A water cannon's nozzle has an actuator hanging under it, so it can't be rotated while it is screwed on. Design the part that draws it onto the outlet. Datum: the outlet's end face, forward positive.

- Outlet: male G 2 1/2 thread (75.2 mm, 11 per inch) from the end face back to -11.5 mm; an 88 mm shoulder at -15 mm.
- Nozzle tail: a 68 mm tube with a 72 mm collar, 4 mm thick, whose rear face lies at +2.5 mm with the rubber gasket squeezed. The nozzle's body begins at +14 mm.
- The part is put over the tail before the tail is screwed into the body.
- The actuator's housing passes 52 mm from the axis on the underside.
- The actuator's bracket is screwed to the body from behind: four screw heads reach back to +8 mm and come within 50 mm of the axis.
- Pressure 10 bar; firefighting foam.
- Crews change nozzles with a hook spanner.
- 100 a year.

Pressure on the gasket pushes the joint apart with 1 MPa × 4,440 mm² = 4.4 kN. I hold it with a loose nut, so only the nut turns and the actuator stays underneath.

The nut is turned from 6061 tube, 25 mm long, and fits between shoulder and body. Its G 2 1/2 thread engages about 11 mm, nearly five turns. Ahead of it a 7 mm relief lets the threading tool run out and gives the collar room. A lip, 6.5 mm thick with a 68.3 mm bore, pulls on the collar; between the chamfered edges the pressure load bears there with about 16 MPa.

The outside is 94 mm, which leaves 5 mm to the actuator's housing and 3 mm to the bracket's screw heads. Six slots for the hook spanner, 8 mm wide and 3.5 mm deep, are milled from the outside and open to the rear. With one every 60°, the spanner finds a grip although the underside is blocked. Below a slot 5.5 mm of wall remains over the relief.

The slots have flat floors, so a hook with a square nose 7 mm wide goes right to the bottom. With round bottoms of 4 mm radius they would be 8 mm wide only at the rim; the hook would go in just 1.4 mm and could slip out. An 8 mm end mill cuts each slot at full width for 10 mm from the rear, and leaves a round end 4 mm further on.

CAD program (FreeCAD, mm):

```python
"""Union nut. G 2 1/2; it draws the nozzle onto the outlet, with the actuator wherever it is held. z runs forward, and the outlet's end face is at z = 124."""

import FreeCAD as App
import Part
from FreeCAD import Vector

HOSE_THREAD = 75.18
BUSH_DEPTH = 24.5
MALE_LENGTH = 22
OUTLET_LENGTH = 105
NIPPLE_THREAD = (7.5, 19)
UNION_D = 94
UNION_Z = (112, 137)
COLLAR = 4
TAIL_THREAD = (68, 1.5)
UNION_SLOTS = (8, 3.5, 14)


def spanner_slots(d, count, size, z):
    """Flat-bottomed slots in a rim, from its face at z upwards; each ends round, as the end mill leaves it."""
    width, depth, length = size
    floor = d / 2 - depth
    low, high = z - width, z + length - width / 2
    sides = Part.makePolygon([
        Vector(floor, -width / 2, high),
        Vector(floor, -width / 2, low),
        Vector(floor, width / 2, low),
        Vector(floor, width / 2, high),
    ])
    end = Part.Arc(
        Vector(floor, width / 2, high),
        Vector(floor, 0, z + length),
        Vector(floor, -width / 2, high),
    ).toShape()
    slot = Part.Face(Part.Wire(sides.Edges + [end])).extrude(Vector(2 * depth, 0, 0))
    return [slot.rotated(Vector(0, 0, 0), Vector(0, 0, 1), a) for a in range(0, 360, 360 // count)]


COLLAR_Z = OUTLET_LENGTH + NIPPLE_THREAD[1] + BUSH_DEPTH - MALE_LENGTH
UNION_RELIEF = OUTLET_LENGTH + NIPPLE_THREAD[1] - 0.5

rear, front = UNION_Z
lead = 0.3
outer = UNION_D / 2
thread = HOSE_THREAD / 2
relief = (HOSE_THREAD + 0.8) / 2
tail = (TAIL_THREAD[0] + 0.3) / 2
shoulder = COLLAR_Z + COLLAR

# Half section (radius, z); square outer corners get a lead-in
points = [
    (outer - lead, rear),
    (outer, rear + lead),
    (outer, front - lead),
    (outer - lead, front),
    (tail + lead, front),
    (tail, front - lead),
    (tail, shoulder + lead),
    (tail + lead, shoulder),
    (relief, shoulder),
    (relief, UNION_RELIEF),
    (thread, UNION_RELIEF),
    (thread, rear + lead),
    (thread + lead, rear),
]
section = Part.Face(Part.makePolygon([Vector(r, 0, z) for r, z in points + points[:1]]))
nut = section.revolve(Vector(0, 0, 0), Vector(0, 0, 1), 360)
nut = nut.cut(spanner_slots(UNION_D, 6, UNION_SLOTS, rear))

result = nut
Part.show(result)
```
